Packs of up to 10 kg roll off a belt at 0.17 m/s on to a short roller rack, which falls 1.5° (14 mm) along its length, and something must stop them at its far end. The rack has two side rails, 28 mm high, with outer faces 385 mm apart. Measured back from the rails' ends, on their centreline, each has M4 threads at 8.5 and 21.5 mm, and the last roller's axle at 36.5 mm. The rollers are 32 mm in diameter, with their axes on the same centreline. People also lean on the rack's end, with up to 300 N downward. The edge is within reach of hands and sleeves. 300 a year.

A 10 kg pack at 0.17 m/s brings only 0.14 J, but the rack's fall can add 10 x 9.81 x 0.014 = 1.4 J if the rollers take none of it. The lean of 300 N, on a board 43 mm high and 2 mm thick, gives 300 x 385 / 4 = 29 N m and 29,000 / 616 = 47 MPa, well within low-carbon sheet.

The blow is the harder load, for it bends the board across its 2 mm. There the board's middle has a stiffness of 5.1 N/mm, so 1.5 J from a hard, narrow pack loads it with √(2 x 5.1 x 1500) = 124 N, and 124 x 385 / 4 / 28.7 = 416 MPa. Low-carbon sheet would stay bowed, so the board is made of S500MC, 2 mm thick, which yields at 500 MPa and still folds to an inner radius of 2 mm.

I fold one piece into a shallow U that embraces the rails. The board reaches from the rails' lower edge to 29 mm above their centreline, 13 mm above the rollers, enough to catch a flat pack. Its face stands 2.5 mm beyond the rails' ends, so it seats on the rails' sides and not on their cut ends.

The side tabs are 34 mm long and stop short of the last axle. Each has two 4.5 mm holes, so the board can't pivot. Above the rails the tabs are cut back to 12 mm. These short returns stiffen the board's upper corners and leave no bare sheet edge facing outward at the ends. Left square, the free corners of returns and tabs would be sharp points, and the top edge bare sheet, where hands and sleeves reach. So those corners, and the notch between return and tab, are rounded to 5 mm, and the sheet's whole rim to 0.5 mm on both faces. The board is powder coated.

The model, in build123d:

```python
"""End board, of S500MC. x runs from its outer face back along the rails, whose ends lie at x = 4.5; z = 0 is the rails' centreline."""

import math
from build123d import *

X, Y, Z = Vector(1, 0, 0), Vector(0, 1, 0), Vector(0, 0, 1)
CLEAR = {3: 3.4, 4: 4.5, 5: 5.5, 6: 6.6, 8: 9, 10: 11}
CONVEYOR_W = 392
GIRDER_T = 3
INSIDE = CONVEYOR_W / 2 - GIRDER_T  # half the clear width between the conveyor's side plates; each rail stands 0.5 inside it
RACK_RAIL_H = 28
RACK_HALF = INSIDE - 0.5
END_BOARD_T, END_BOARD_H, END_BOARD_SCREWS = 2, 43, (13, 26)
END_BOARD_CORNER, END_BOARD_RIM = 5, 0.5  # radii that spare hands and sleeves


def outline(*corners):
    """A closed outline through corners (u, v), or (u, v, radius) where it is rounded."""
    points = [Vector(*corner[:2]) for corner in corners]
    edges, ends = [], []
    for k, corner in enumerate(corners):
        here, radius = points[k], sum(corner[2:])
        back, on = (points[k - 1] - here).normalized(), (points[(k + 1) % len(points)] - here).normalized()
        half = math.radians(back.get_angle(on)) / 2
        ends.append([here + way * radius / math.tan(half) for way in (back, on)])
        if radius:
            crown = here + (back + on).normalized() * radius * (1 / math.sin(half) - 1)
            edges.append(Edge.make_three_point_arc(ends[k][0], crown, ends[k][1]))
    edges += [Edge.make_line(a[1], b[0]) for a, b in zip(ends, ends[1:] + ends[:1]) if (b[0] - a[1]).length > 1e-6]
    face = Face(Wire(edges))
    return face if face.normal_at().Z > 0 else -face


def folded(t, *corners):
    """The section of sheet that lies to the left of a line of corners. Bends have an inner radius of t, or the corner's third number."""
    points = [Vector(*corner[:2]) for corner in corners]
    lefts = [Z.cross(b - a).normalized() for a, b in zip(points, points[1:])]
    near, far = [], []
    for corner, here, before, after in zip(corners, points, lefts[:1] + lefts, lefts + lefts[-1:]):
        across = here + (before + after) * t / (1 + before.dot(after))
        inner, turn = sum(corner[2:]) or t, before.cross(after).Z
        radii = (0, 0) if abs(turn) < 1e-9 else (inner + t, inner) if turn > 0 else (inner, inner + t)
        near.append((here.X, here.Y, radii[0]))
        far.append((across.X, across.Y, radii[1]))
    return outline(*near, *reversed(far))


def panel(u0, u1, v0, v1, radius=0):
    """A rectangle between limits."""
    return outline((u0, v0, radius), (u1, v0, radius), (u1, v1, radius), (u0, v1, radius))


def prism(sketch, axis, start, end, mode=Mode.ADD):
    plane = Plane.YZ if axis == X else Plane.XZ if axis == Y else Plane.XY
    low, high = sorted((start, end))
    add(extrude(Pos(axis * low) * plane.location * sketch, high - low, dir=axis, mode=Mode.PRIVATE), mode=mode)


def block(x0, x1, y0, y1, z0, z1, mode=Mode.ADD):
    prism(panel(x0, x1, y0, y1), Z, z0, z1, mode)


def rounds(d, axis, start, end, centres=((0, 0),), mode=Mode.ADD):
    with BuildSketch() as circles:
        with Locations(*centres):
            Circle(d / 2)
    prism(circles.sketch, axis, start, end, mode)


def holes(d, axis, start, end, centres=((0, 0),)):
    rounds(d, axis, start, end, centres, Mode.SUBTRACT)


t, half, low = END_BOARD_T, RACK_HALF + END_BOARD_T, -RACK_RAIL_H / 2
tab = END_BOARD_SCREWS[1] + 8
with BuildPart() as p:
    prism(folded(t, (tab, half), (0, half), (0, -half), (tab, -half)), Z, low, low + END_BOARD_H)
    block(12, tab, -half, half, -low, END_BOARD_H, Mode.SUBTRACT)
    fillet(p.edges().filter_by(Axis.Y).sort_by(Axis.X)[4:], END_BOARD_CORNER)  # all but the board's four long edges
    fillet(p.edges().filter_by(Axis.Y).sort_by(Axis.X)[:4], END_BOARD_RIM)  # from the long edges it runs on round the whole rim
    holes(CLEAR[4], Y, -half, half, [(s, 0) for s in END_BOARD_SCREWS])

result = p.part
```
